A thumb slider under one handle keeps the scooter from starting by blocking that handle's trigger. Datum: the sliding floor, at the thumb button's middle when free; x toward the pod, y backward, z up. To lock, it moves 6 forward.

- Slot in the floor: 7.0 by 20.2, centred at y -3. The handle's skin lies about 4 below the floor.
- Rail: its outer side stands at x 3.4, and its underside is 1.8 above the floor, from y -14.0 to 11.0.
- Trigger fin: inner side at x -3.6, rear end at y 1.0, 11 up. When the trigger is pulled, the fin sweeps toward the pod and back to y 3.0. Locked, it pushes with 69 N.
- Bought ball plunger: 4 mm body, 4 long under a 4.6 collar 1 thick. The collar's top belongs 15.0 up at y 6.7.

It works wet, with sand about. We build 20,000 a year.

Acetal slides on the floor without grease and hardly swells in water. The slider is moulded in two plates, parted under its foot.

A 1.6 thick flange runs on the floor with 0.2 play under the rail. On the rail's side it carries on forward as a tongue, 24.5 long in all, so it cannot tip when the thumb pushes. The 6.4 by 14 button hangs through the slot, whose ends stop it after 6 mm. Four small ribs give the thumb a hold.

The blocking piece is a post 6.4 square and 14 high. Free, its front lies at y 3.5, 0.5 behind the sweeping fin. Locked, it lies at y -2.5 and overlaps the fin by 3.5. The rail stands about 0.25 behind the post, so the 69 N pass straight through it instead of bending it.

The plunger presses into a 3.95 bore in the post's top. Button and post are cored to walls of 1.1 to 2, but the button's rear end, from y 2.3 to 7.0, is still solid: 4.7 thick, it would sink or hold voids. Before the mould is made, it needs a 2 mm core pin from below, 6 deep at y 4.4, in place of the rear rib. That leaves walls of 1.1 to 2.2 round the pin.

CAD program (build123d, mm):

```python
"""Lock slider."""

import math
from build123d import *

UP = (0, 0, 1)
DOWN = (0, 0, -1)
DRAFT = 0.7
PIN_DRAFT = 0.5
LOCK_Y = 26
LOCK_Z = 71.2
LOCK_BUTTON = (6.4, 14)
DETENT_Y = 32.7
DETENT_Z = 85.5
FLANGE_T = 1.6
PLUNGER, PLUNGER_COLLAR, PLUNGER_TOP = (4, 5), (4.6, 1), DETENT_Z + 0.7  # mates with a GN 614 ball plunger of size 4


def cone(at, d0, d1, length, way=UP):
    plane = Plane(origin=at, z_dir=way)
    return Solid.make_cylinder(d0 / 2, length, plane) if d0 == d1 else Solid.make_cone(d0 / 2, d1 / 2, length, plane)


def post(at, d, length, way=UP, draft=DRAFT):
    """A boss or a core pin: d across at its root, and drafted."""
    return cone(at, d, d - 2 * length * math.tan(math.radians(draft)), length, way)


def block(at, width, depth, height, r=0, draft=DRAFT, plane=Plane.XY):
    """A rib, pad or pocket that stands on at (hangs, if height is negative), and is drafted."""
    with BuildPart() as part:
        with BuildSketch(Plane(origin=at, x_dir=plane.x_dir, z_dir=plane.z_dir * math.copysign(1, height))):
            RectangleRounded(width, depth, r) if r else Rectangle(width, depth)
        extrude(amount=abs(height), taper=draft)
    return part.part.solid()


tower_top, flange = PLUNGER_TOP - PLUNGER_COLLAR[1] - LOCK_Z, LOCK_BUTTON[0] + 3.6
with BuildPart() as slider:
    # Under the rail, the flange runs on forward as a tongue, so that it cannot tip
    add([block((0, 0.9, 0), flange, 20.2, FLANGE_T, 1), block((flange / 4, -8.5, 0), flange / 2, 10, FLANGE_T, 1),
         block((0, 0, 0), *LOCK_BUTTON, -6, 2.6)])
    fillet(slider.faces().sort_by(Axis.Z)[0].edges(), 1)
    add(block((0, DETENT_Y - LOCK_Y, 0), 6.4, 6.4, tower_top, 0.8, PIN_DRAFT))
    add([block((0, y, -5.8), 3.8, 1.2, -0.8, 0.4, 10) for y in (-4.2, -1.4, 1.4, 4.2)])
    add([post((0, DETENT_Y - LOCK_Y, tower_top), PLUNGER[0] - 0.05, PLUNGER[1] - 0.8, DOWN, 0),
         post((0, DETENT_Y - LOCK_Y, tower_top), 3.4, tower_top - 1.8, DOWN, PIN_DRAFT), block((0, -1.5, 2), 3, 7.6, -6, 1)], mode=Mode.SUBTRACT)

result = slider.part
```
